- Job: passes a vehicle's weight from a fixed axle into the two rails of a track module, and lets the module pitch by 1.2 degrees each way.
- Datum: the module's middle plane, on the axle's axis.
- Rails: 65 to 77 mm out on each side, bore 66 mm. Side plates: 77 to 89 mm out, bore 66.5 mm. The rails must stay 130 mm apart.
- Axle: 50 mm, in two flanged bushes. Each is 55 mm outside and 27.5 mm long under a 65 mm flange, which seats 89 mm out.
- Load: up to 18 kN across the axis, shared by both ends.
- Room: chains pass above and below; stay within 50 mm of the axis.
- Surroundings: floor dust, no lubrication.
- Quantity: 48 a year.

One piece does three jobs here: it holds both bushes in line, spaces the rails and carries 9 kN into each of them. I turn it from thick-walled S355 tube. The 76 mm outside stays as supplied, and the 55 mm bore goes right through, so both bush seats are cut in one chucking.

Each end is turned down to a 65.95 mm spigot that passes through rail and side plate, 0.05 mm under the rail's bore. The shoulders, 130 mm apart, set the rails' spacing. The spigot ends flush with the side plate, 89 mm out, where the bush's flange seats.

Each bush lies directly inside its rail, so the sleeve hardly bends. The rail's seat sees 9,000/(66 × 12) = 11 MPa, and the spigot's wall is still 5.5 mm. A 0.5 mm lead-in at each mouth starts the bushes straight.

The model, in FreeCAD:

```python
"""Pivot sleeve. Takes the vehicle's weight from the stub axle to both rails."""

import FreeCAD as App
import Part
from FreeCAD import Vector

MODULE_IN = 77
MODULE_T = 12
MODULE_OUT, RAIL_IN = MODULE_IN + MODULE_T, MODULE_IN - MODULE_T
TRUNNION_BUSH = 55
SLEEVE_D = 76
SLEEVE_SPIGOT = 66
LEAD_IN = 0.5


def seat(part, places, d, thick):
    """A reamed seat for a bush, through a plate that stands about each place, with a lead-in at both ends."""
    half = [(0, thick / 2), (d / 2 + LEAD_IN, thick / 2), (d / 2, thick / 2 - LEAD_IN)]
    cutter = turned(whole(half))
    for place in places:
        part = part.cut(cutter.translated(place))
    return part


def whole(half):
    """A turned profile from its half above z = 0."""
    return [*half, *[(r, -z) for r, z in reversed(half)]]


def turned(profile):
    """A solid of revolution about z, from its (radius, z) corners."""
    points = [Vector(r, 0, z) for r, z in profile]
    face = Part.Face(Part.makePolygon([*points, points[0]]))
    return face.revolve(Vector(0, 0, 0), Vector(0, 0, 1), 360)


def spigoted(d, spigot_d, end):
    """Half the outside of a piece that stands between the rails, from one end to its shoulder."""
    r = spigot_d / 2 - 0.025
    return [(r - 1, end), (r, end - 1), (r, RAIL_IN), (d / 2, RAIL_IN)]


SLEEVE_END = spigoted(SLEEVE_D, SLEEVE_SPIGOT, MODULE_OUT)

sleeve = turned(whole([(0, MODULE_OUT), *SLEEVE_END]))
sleeve = seat(sleeve, [Vector(0, 0, 0)], TRUNNION_BUSH, 2 * MODULE_OUT)

result = sleeve.removeSplitter()
Part.show(result)
```
